This panel is the floor of a sideboard case 1,600 wide and 480 deep, and passes about 2.2 kN to the base. From its centre, x right and y back: 25 mm sides meet it in 45° mitres at x ±800, keyed by 6 mm splines, 25.6 wide and 70 long, 16 up, at y -125, 20 and 165. Uprights 20 thick stand at x -272 and 256.5 on 8 mm dowels at y -155, -35, 85 and 205. Two sliding doors stand on tongues 7.8 thick that reach 4.5 below its surface onto 0.5 mm tape, at y -219 (x -262 to 775) and y -194 (to 728, where an 8.5 mm rubber buffer stops it). A 6 mm back closes the rear. Ten 4 mm screws rise 18 mm into it at (±265, 0 and ±130) and (±592, ±153). Indoors, 30 to 60% humidity; 500 a year.

Solid oak, edge-glued from staves, 25 mm thick like the sides, so that the 45° mitres close and all panels swell alike. The mitres are sawn; everything else is routed or drilled with the panel flat.

The door grooves are 9 mm wide, 0.6 mm clear of the tongue each side, and 5 deep for tongue and tape. The front groove's round ends run 4.5 mm on under the upright and the side, so the door has the full straight length. The rear groove stops at an 8 mm hole that grips the buffer.

The front edge is bevelled 14 mm down and 8 in, which still leaves 8.4 mm of wood before the first groove. Behind, a rebate 6 deep takes the back and leaves a 10 mm lip to hide its edge. Dowel holes are 16 deep, two diameters. Screw pilots go 19 up from below and leave 6 mm, so no tip shows inside.

CAD program (FreeCAD, mm):

```python
"""Bottom."""

from math import radians, tan

import FreeCAD as App
import Part
from FreeCAD import Vector

WIDTH = 1600
DEPTH = 480
PANEL = 25
BOARD = 20
CORNER_R = 3
BEVEL, BEVEL_ANGLE, SETBACK = 14, 30, 9
DIVIDER_X = -272
FIT = 0.2  # play of a glued joint
PLY, BACK_LAP = 6, 15  # back in its rebate
SPLINE_L, SPLINE_W, SPLINE_YS, SPLINE_Z, SPLINE_RUNOUT = 70, 26, (-125, 20, 165), 16, 20
DOWEL_D = 8
DOWEL_HOLE = 16
DOWEL_YS = (-155, -35, 85, 205)
INNER_W = WIDTH - 2 * PANEL
FACE, REAR = SETBACK - DEPTH / 2, DEPTH / 2 - PLY
CUPBOARD_L, CUPBOARD_R = DIVIDER_X + BOARD / 2, INNER_W / 2
PARTITION_X = (CUPBOARD_L + CUPBOARD_R) / 2
DECK_SLOT_X = WIDTH / 2 - PLY - SPLINE_W + SPLINE_RUNOUT
SPLINE_SLOTS = [(s, y - SPLINE_L / 2, y + SPLINE_L / 2) for s in (-1, 1) for y in SPLINE_YS]
BASE_PILOT_D = 2.8
BASE_PILOT = 19
DOOR_W = 540
RECESS_W = 18
RECESS_Y = 24
DOOR_T = 22
DOOR_GAP = 3
ARRIS = 1
LOW_GROOVE = 5
GROOVE_W = 9
FINGER_ROOM, BUFFER_D = 14, 8.5  # the rear door meets its buffers with its recess this far from the front door
DOOR_YS = [FACE + ARRIS + DOOR_T / 2 + k * (DOOR_T + DOOR_GAP) for k in (0, 1)]
FRONT_TRAVEL = CUPBOARD_R - CUPBOARD_L - DOOR_W
REAR_TRAVEL = FRONT_TRAVEL - RECESS_Y - RECESS_W / 2 - FINGER_ROOM
GROOVE_ENDS = (CUPBOARD_R, CUPBOARD_L + DOOR_W + REAR_TRAVEL)
BUFFER_X = GROOVE_ENDS[1] + BUFFER_D / 2
LEG_X = 626
LEG_Y = 190
RAIL_T = 22
END_RAIL_OUT = 3
BRACE_X = 265
BRACE_PITCH = 130
BLOCK_HOLE = 26
BRACE_L = 2 * LEG_Y - RAIL_T
CORNER_X, CORNER_Y = LEG_X + END_RAIL_OUT - RAIL_T / 2, BRACE_L / 2
BASE_SCREWS = [(s * BRACE_X, k * BRACE_PITCH) for s in (-1, 1) for k in (-1, 0, 1)] + [
    (s * (CORNER_X - BLOCK_HOLE), t * (CORNER_Y - BLOCK_HOLE)) for s in (-1, 1) for t in (-1, 1)]


def slot(start, end, width, floor, depth):
    """A round-ended groove between two centres."""
    a, b = Vector(start[0], start[1], floor), Vector(end[0], end[1], floor)
    along = (b - a).normalize() * (width / 2)
    across = Vector(-along.y, along.x, 0)
    outline = Part.Wire([
        Part.LineSegment(a - across, b - across).toShape(),
        Part.Arc(b - across, b + along, b + across).toShape(),
        Part.LineSegment(b + across, a + across).toShape(),
        Part.Arc(a + across, a - along, a - across).toShape(),
    ])
    return Part.Face(outline).extrude(Vector(0, 0, depth))


def holes(points, z, d, depth):
    return [Part.makeCylinder(d / 2, depth, Vector(x, y, z)) for x, y in points]


def case_panel(length):
    """Mitred at both ends, bevelled in front, rebated behind; the outer face is z = 0."""
    mitres = Part.Face(Part.makePolygon([
        Vector(-length / 2, -DEPTH / 2, 0),
        Vector(length / 2, -DEPTH / 2, 0),
        Vector(length / 2 - PANEL, -DEPTH / 2, PANEL),
        Vector(-length / 2 + PANEL, -DEPTH / 2, PANEL),
        Vector(-length / 2, -DEPTH / 2, 0),
    ])).extrude(Vector(0, DEPTH, 0))
    bevel = Part.Face(Part.makePolygon([
        Vector(-length / 2, -DEPTH / 2, PANEL),
        Vector(-length / 2, -DEPTH / 2, PANEL - BEVEL),
        Vector(-length / 2, -DEPTH / 2 + BEVEL * tan(radians(BEVEL_ANGLE)), PANEL),
        Vector(-length / 2, -DEPTH / 2, PANEL),
    ])).extrude(Vector(length, 0, 0))
    rebate = Part.makeBox(length, PLY, BACK_LAP, Vector(-length / 2, REAR, PANEL - BACK_LAP))
    board = Part.makeBox(length, DEPTH, PANEL, Vector(-length / 2, -DEPTH / 2, 0))
    outer_edges = [e for e in board.Edges if e.BoundBox.ZMax < PANEL / 2]
    return board.makeFillet(CORNER_R, outer_edges).common(mitres).cut(bevel).cut(rebate)


def deck_holes(hand):
    return [(hand * x, y) for x in (DIVIDER_X, PARTITION_X) for y in DOWEL_YS] + [(hand * BUFFER_X, DOOR_YS[1])]


def deck(hand, groove):
    """Top or bottom: spline slots, door grooves, and holes for the dowels and the rear door's buffer."""
    panel = case_panel(WIDTH)
    for s, y0, y1 in SPLINE_SLOTS:
        panel = panel.cut(slot(
            (s * DECK_SLOT_X, y0), (s * DECK_SLOT_X, y1), 2 * SPLINE_RUNOUT, SPLINE_Z - (PLY + FIT) / 2, PLY + FIT))
    for y, end in zip(DOOR_YS, GROOVE_ENDS):
        panel = panel.cut(slot((hand * CUPBOARD_L, y), (hand * end, y), GROOVE_W, PANEL - groove, groove))
    return panel.cut(holes(deck_holes(hand), PANEL - DOWEL_HOLE, DOWEL_D, DOWEL_HOLE))


result = deck(1, LOW_GROOVE).cut(holes(BASE_SCREWS, 0, BASE_PILOT_D, BASE_PILOT)).removeSplitter()
Part.show(result)
```
